A caged drone has a stop button that people press with a thumb put through the cage, and this part holds it under one arm. The arm there is a level aluminium tube, 10 mm in outside diameter. Measured from the drone's centre, the propeller tips sweep out to 327 mm and a rubber sleeve covers the tube from 355 mm, so the part must sit between those two. The button is a sealed block, 14 x 14 mm and 6 mm high, with an adhesive base; it faces the floor and is pushed upward by a thumb. The tube's outer end is free when the part is fitted. Ten are needed a year, for a dry room.

A thumb pushes the button straight toward the tube, so the seat mainly has to give it a flat and keep it from turning. A closed collar does that with no screws. I print it in PA12 powder, as ten a year would not repay a mould.

The collar's bore is 10.2 mm, which slides over the free end of the tube and leaves 0.1 mm all round for adhesive. A powder-printed bore can come out 0.2 or 0.3 mm tight, so I run a 10.2 mm drill through any that won't slide on. Both mouths have a 0.4 mm lead-in. The upper half is round, 14 mm across; the lower half is square and ends in a 14 x 14 mm flat, 7 mm under the tube's axis, the same size as the button's adhesive base. The wall is 1.9 mm above, below and at the sides, and thins to 1.5 mm at the mouths, where the lead-ins cut into it.

At 14 mm long, the seat can stand centred 344 mm out, covering 337 to 351 mm: 10 mm beyond the blade tips and 4 mm short of the sleeve.

The model, in build123d:

```python
"""Button seat. A collar for the arm's tube, which runs along x, with a flat below for the button.
The origin is on the tube's axis at the middle of the seat, 344 mm from the drone's centre; z points up."""

from build123d import *

BUTTON = (14, 14, 6)
COLLAR_BORE = 10.2
COLLAR_LEAD = 0.4

half = BUTTON[1] / 2
with BuildPart() as part:
    with BuildSketch(Plane.YZ):
        Circle(half)
        Rectangle(2 * half, half, align=(Align.CENTER, Align.MAX))
        Circle(COLLAR_BORE / 2, mode=Mode.SUBTRACT)
    extrude(amount=BUTTON[0] / 2, both=True)
    chamfer([face.inner_wires()[0].edge() for face in part.faces().filter_by(Axis.X)], COLLAR_LEAD)

result = part.part
```
